A floor robot's brush roller, 40.2 mm across its blades and 134 mm long, needs a housing that guides dust into a tank behind it. Sizes are from the roller's axis and middle, x forward, z up, y left. The unit floats by 4° on a 5 mm trunnion at (53, 3.5), y 96.6 to 98.8; the gear case carries the other. That case bolts to the right end at y −78, with screws at (16, 22) and (2, 26), a 4.4 mm locating boss at (14.3, 4.4) and a 16.4 mm boss on the axis. A 13.4 mm bearing cap, y 73 to 79, enters from below at the left end. An 80 by 12.6 mm bellows port, centred 5.2 down the slope, seats on a 45° plane 23 mm behind and above the axis. A guard closes the bottom, 14 below the axis, with four hooks at y ±48, catching 3.5 below it. At its lowest the unit rests on the chassis floor, 5.9 below the axis and outward of y 91.5. Suction is 3,300 Pa. 60,000 a year.

The housing is an arch open to the floor, so the roller drops out downwards and the mould opens the same way. ABS is enough: the suction puts only about 25 N on the whole roof, and the walls are 2 mm.

The arch follows the blades closely, at 1.4 mm over the top and 0.9 mm at the sloping face, so dust thrown up has little room to circle. That face lies at 45° and carries the port, cut upright so it needs no slide.

The right end is different. Its screw pilots and locating hole lie across the mould's opening, and one slide forms all three. The screws go into thickened lugs above the roof.

On the left, a cross wall with an open-bottomed slot takes the bearing cap. An arm reaches forward to the trunnion, and a small lug on the same end rests on the chassis to set the lowest position. Short ledges front and rear give the guard's hooks their hold.

The part in build123d (millimetres):

```python
"""Roller housing. The origin lies on the floor, 33 ahead of the roller's axis and 19.5 below it, at the roller's middle."""

import math
from build123d import *

DRAFT = 0.6
SIDES = (-1, 1)
SMALL_PILOT = 1.85
FLOOR = 13.6
MODULE = 0.6
PINION = 13
WHEEL = 37
SHIFT = 0.25
CENTRES = MODULE * (WHEEL + PINION) / 2
ROLLER = (-33, 19.5)
FLOAT_PIVOT = (20, 23)
ROLLER_SLOPE = 17
HOUSING_Y0 = -78
HOUSING_Y1 = 86.5
HOUSING_Z = 5.4
BOX_MOUNTS = [(-17, 41.5), (-31, 45.5)]
HOOK_Y = 48
PORT_HALF = 40
PORT_LONG = 12.6
PORT_MID = -5.2
PORT_SEAT = 23


def polar(r, angle, at=(0, 0)):
    return at[0] + r * math.cos(math.radians(angle)), at[1] + r * math.sin(math.radians(angle))


def outline(*corners):
    """A face through corners (x, y) or rounded corners (x, y, radius); (x, y, "arc") is a point on an arc between its neighbours."""
    points, runs = [Vector(c[0], c[1]) for c in corners], []
    for k, c in enumerate(corners):
        before, here, after = points[k - 1], points[k], points[(k + 1) % len(points)]
        if len(c) == 2:
            runs.append([here])
        elif c[2] == "arc":
            runs.append([before, here, after])
        else:
            a, b = (before - here).normalized(), (after - here).normalized()
            half = math.radians(a.get_angle(b)) / 2
            runs.append([here + a * (c[2] / math.tan(half)), here + (a + b).normalized() * (c[2] / math.sin(half) - c[2]), here + b * (c[2] / math.tan(half))])
    edges = []
    for run, following in zip(runs, runs[1:] + runs[:1]):
        if len(run) == 3:
            edges.append(Edge.make_three_point_arc(*run))
        if (following[0] - run[-1]).length > 1e-5:
            edges.append(Edge.make_line(run[-1], following[0]))
    if sum(p.X * q.Y - q.X * p.Y for p, q in zip(points, points[1:] + points[:1])) < 0:
        return outline(*corners[::-1])
    return Face(Wire(edges))


def rect(x0, x1, y0, y1, r=0, grow=0):
    (x0, x1), (y0, y1) = sorted((x0, x1)), sorted((y0, y1))
    return outline(*[(x, y, r) if r else (x, y) for x, y in ((x0 - grow, y0 - grow), (x1 + grow, y0 - grow), (x1 + grow, y1 + grow), (x0 - grow, y1 + grow))])


def disc(d, at=(0, 0)):
    return Face(Wire(Edge.make_circle(d / 2, Plane(origin=at))))


def prism(sketch, z0, z1, draft=DRAFT):
    """The sketch drawn from z0 to z1; with draft it narrows toward z1."""
    way = Vector(0, 0, abs(z1 - z0))
    solid = Solid.extrude_taper(sketch, way, draft) if draft else Solid.extrude(sketch, way)
    return (solid if z1 > z0 else solid.mirror(Plane.XY)).translate((0, 0, z0))


def along_y(sketch, y0, y1, draft=0):
    """A sketch in (x, z) drawn from y0 to y1."""
    return prism(sketch, -y0, -y1, draft).rotate(Axis.X, 90)


def listed(things):
    return things if isinstance(things, list) else [things]


def cut(solids):
    add(listed(solids), mode=Mode.SUBTRACT)


def pad(sketches, z0, z1, draft=DRAFT):
    add([prism(s, z0, z1, draft) for s in listed(sketches)])


IDLER_CENTRES = MODULE * (WHEEL - 2 * SHIFT)
ROLLER_TRAIN = [polar(r, ROLLER_SLOPE, ROLLER) for r in (2 * CENTRES + IDLER_CENTRES, CENTRES + IDLER_CENTRES, CENTRES, 0)]
SLOPE = Pos(ROLLER[0], 0, ROLLER[1]) * Rot(0, -45, 0)           # x up the tank's sloping face, z from the roller toward it


def channel_section(grow=0):
    x, z = ROLLER
    lean = grow * math.tan(math.radians(22.5))
    return outline((x + 21.7 + grow, HOUSING_Z - (grow == 0)), (x + 21.3 + grow, z + 21.5 + grow, 18 + grow), (x - 8.2 - lean, z + 21.5 + grow, 1 + grow / 2),
                   (x - 25 - grow, z + 4.7 + lean, 1 + grow / 2), (x - 25.2 - grow, HOUSING_Z - (grow == 0)))


def slope_port(distance, z0, z1, draft=0):
    """The air port in a face of the 45 degree slope, cut upright."""
    x = (SLOPE * Pos(PORT_MID, 0, distance)).position.X
    half = PORT_LONG / 2 * math.cos(math.radians(45))
    return prism(rect(x - half, x + half, -PORT_HALF, PORT_HALF, 3), z0, z1, draft)


def mount_pilots():
    """The pilots of the gear case's screws, and the hole that locates it by the boss of a gear pin."""
    return [along_y(disc(SMALL_PILOT, at), HOUSING_Y0 - 1, HOUSING_Y0 + 6.5, DRAFT) for at in BOX_MOUNTS] + [along_y(disc(4.6, ROLLER_TRAIN[2]), HOUSING_Y0 - 1, HOUSING_Y0 + 2.2)]


(x, z), (px, pz) = ROLLER, FLOAT_PIVOT
front, rear = x + 23.7, x - 27.2
with BuildPart() as p:
    add(along_y(channel_section(2), HOUSING_Y0, 100) & prism(rect(-80, 0, -90, HOUSING_Y1), HOUSING_Z, 60))
    add([along_y(outline((bx - 2.7, bz - 7), (bx + 2.7, bz - 7), (bx + 2.6, bz + 2.6, 2.4), (bx - 2.6, bz + 2.6, 2.4)), HOUSING_Y0, HOUSING_Y0 + 8) & prism(rect(-80, 0, -90, HOUSING_Y0 + 7.8), 30, 60) for bx, bz in BOX_MOUNTS])
    pad([rect(edge - 1.1, edge + 1.1, s * HOOK_Y - 6.5, s * HOOK_Y + 6.5) for edge in (front, rear) for s in SIDES], HOUSING_Z, 16)
    # arm with its trunnion, and the lug that rests on the chassis
    add(along_y(outline((front - 1.5, pz - 5), (px + 4, pz - 4, 3.5), (px + 4, pz + 4, 3.5), (front - 1.5, pz + 5)), 80, 90) & prism(rect(-20, 30, HOUSING_Y1 - 3.2, HOUSING_Y1 - 0.15), pz - 5, 40))
    add([along_y(disc(4.4, FLOAT_PIVOT), HOUSING_Y1 - 1, 92), along_y(disc(6.4, FLOAT_PIVOT), 92, 96.6), along_y(disc(5, FLOAT_PIVOT), 96, 98.8)])
    pad(rect(x - 12, x - 4, HOUSING_Y1 - 1, 95), FLOOR, FLOOR + 2, 0)
    cut(along_y(channel_section(), -100, 100) & prism(rect(-80, 0, HOUSING_Y0 + 1.7, HOUSING_Y1 - 1.9), HOUSING_Z - 1, 60))
    # wall for the bearing cap, notch for the gear case's boss
    add(along_y(channel_section(1), 70, 85) & prism(rect(-80, 0, 76.5, 78.7), z + 23, z - 6))
    cut([along_y(outline((x - r - 0.15, 0), (x + r + 0.15, 0), (x + r, z), (x, z + r, "arc"), (x - r, z)), y0, y1) for r, y0, y1 in ((6.75, 75, 80), (8.3, -80, -75))])
    cut([slope_port(PORT_SEAT, z + 3, 60, DRAFT), *mount_pilots()])

result = p.part
```
